On top of a pallet truck's sensor head, a lidar and its riser (2.5 kg) must stand 88 mm above the floor of a well that is 236 mm wide. Distances run from the lidar's vertical axis. The riser has a 110 mm base, three M6 screws on a 64 mm circle and a 25 mm cable bore. The well's floor is 2 mm sheet with screw holes 103 mm to each side, 88 mm ahead and 52 mm behind; its screws come from below. A depth camera in a 136 mm wide yoke must hang under the front, on two M5 screws 98 mm apart and 122 mm ahead, and look forward and 30° down. The head's front is 150 mm ahead. We build 150 a year.

The lidar needs a level, stiff table and the camera needs a roof to hang from. One hat section gives both: a 180 mm wide top on two legs, with feet turned outward onto the well's floor. It is 3 mm DC01, laser cut and bent four times.

The legs stand 174 mm apart inside, so the 136 mm yoke fits between them. At the front, feet and legs are cut away from 103 mm ahead of the axis, up to 35 mm high, and the cut then slopes up to the front edge. The top runs on to 136 mm ahead, which covers the yoke, and stays behind the head's front. It does not shade the camera, whose lenses lie 9 mm ahead of its edge.

Six clinch nuts M5 take the screws for feet and yoke, so that these go in from below with one key and nobody has to hold a nut on top. The top has three 6.6 mm holes for the riser's screws and a 25 mm hole that continues its cable bore.

The part in CadQuery (millimetres):

```python
"""Lidar pedestal.

x runs across, y to the rear and z up. The lidar's axis stands at x = 0, y = 248; the well's floor lies at z = 2022.
"""

import cadquery as cq

CLEAR = {3: 3.4, 4: 4.5, 5: 5.5, 6: 6.6, 8: 9, 10: 11}  # ISO 273 medium
CLINCH = {4: (5.4, 7.9, 2), 5: (6.4, 8.7, 2), 6: (8.7, 11, 4)}
WELL_Z = 2022
BEAM_T = 3
PEDESTAL_W, PEDESTAL_Y, PEDESTAL_TOP, LIDAR_Y = 90, (112, 320), 2110, 248
RISER_BORE = 25
PEDESTAL_SEATS = [(x, y) for x in (-103, 103) for y in (160, 300)]
YOKES = {"camera": (130, 46), "spot": (92, 64), "small": (56, 38)}  # width inside, drop to the pivot
CAMERA_YOKE_Y = 126

inner = PEDESTAL_W - BEAM_T
yoke_x = YOKES["camera"][0] / 2 - 16


def bends(*corners):
    """Picks the edges that run through these (x, z) corners, on both sides."""
    return lambda e: (round(abs(e.Center().x)), round(e.Center().z)) in corners


# Bent sheet
half = [
    (inner, PEDESTAL_TOP - BEAM_T),
    (inner, WELL_Z),
    (inner + 26, WELL_Z),
    (inner + 26, WELL_Z + BEAM_T),
    (PEDESTAL_W, WELL_Z + BEAM_T),
    (PEDESTAL_W, PEDESTAL_TOP),
]
pedestal = (
    cq.Workplane("XZ", origin=(0, PEDESTAL_Y[1], 0))
    .polyline(half + [(-x, z) for x, z in reversed(half)])
    .close()
    .extrude(PEDESTAL_Y[1] - PEDESTAL_Y[0])
)
pedestal = (
    pedestal.edges("|Y")
    .filter(bends((PEDESTAL_W, WELL_Z + BEAM_T), (inner, PEDESTAL_TOP - BEAM_T)))
    .fillet(BEAM_T)
)
pedestal = (
    pedestal.edges("|Y")
    .filter(bends((inner, WELL_Z), (PEDESTAL_W, PEDESTAL_TOP)))
    .fillet(2 * BEAM_T)
)

# Sloping front of the sides
front = (
    cq.Workplane("YZ", origin=(-150, 0, 0))
    .polyline([
        (0, WELL_Z),
        (145, WELL_Z),
        (145, WELL_Z + 35),
        (PEDESTAL_Y[0], PEDESTAL_TOP - 22),
        (0, PEDESTAL_TOP - 22),
    ])
    .close()
    .extrude(300)
)

result = (
    pedestal.cut(front)
    .faces(">Z")
    .workplane(origin=(0, 0, PEDESTAL_TOP))
    .pushPoints(PEDESTAL_SEATS + [(-yoke_x, CAMERA_YOKE_Y), (yoke_x, CAMERA_YOKE_Y)])
    .hole(CLINCH[5][0])
    .faces(">Z")
    .workplane(origin=(0, LIDAR_Y, PEDESTAL_TOP))
    .polarArray(64 / 2, 90, 360, 3)
    .hole(CLEAR[6])
    .faces(">Z")
    .workplane(origin=(0, LIDAR_Y, PEDESTAL_TOP))
    .hole(RISER_BORE)
)
```
